Fingers turn a small music box by this grip, which must spin freely on the end of a 2.5 mm steel crank wire so that nothing rubs on the skin. Two lugs on the wire, 3.3 mm across, stop it on the inside; once it is on, the wire's end is spread to a head 3.4 mm across and 0.8 mm thick, whose underside lies 6.4 mm from the lugs and which fingers should not feel. It has to pass through a 7.5 mm hole in the case at assembly, and takes 15 N sideways or 30 N inward; 200,000 a year, for a cheap gift.

The knob is a short sleeve with a recess at its outer end. I cold-form it from C260 brass, which flows well and wastes little metal at 200,000 a year, then tumble it and nickel plate it.

It is 5.8 mm across and 8.2 mm long: enough for two fingertips, and 1.7 mm smaller than the hole in the case. The bore is 2.7 mm, 0.2 mm over the wire, and 6 mm long, so the knob has 0.4 mm of end play between lugs and head. Under 15 N the bore sees only 15 / (2.5 × 6) = 1 MPa.

The recess is 4.8 mm wide and 2.2 mm deep. It leaves 0.7 mm round the head and keeps it at least 1 mm below the end, away from the skin. The wall there is 0.5 mm. The outer edges are rounded by 0.2 mm, and nothing is undercut.

CAD program (CadQuery, mm):

```python
"""Knob."""

import cadquery as cq

WIRE = 2.5
KNOB_D = 5.8
KNOB_L = 8.2
KNOB_PLAY = 0.2
KNOB_ROUND = 0.2
RECESS_D, RECESS_L = 4.8, 2.2

knob = (
    cq.Workplane("XY")
    .circle(KNOB_D / 2)
    .extrude(KNOB_L)
    .edges("%CIRCLE")
    .fillet(KNOB_ROUND)
    .faces(">Z")
    .workplane(origin=(0, 0, KNOB_L))
    .cboreHole(WIRE + KNOB_PLAY, RECESS_D, RECESS_L)
)

result = knob
```
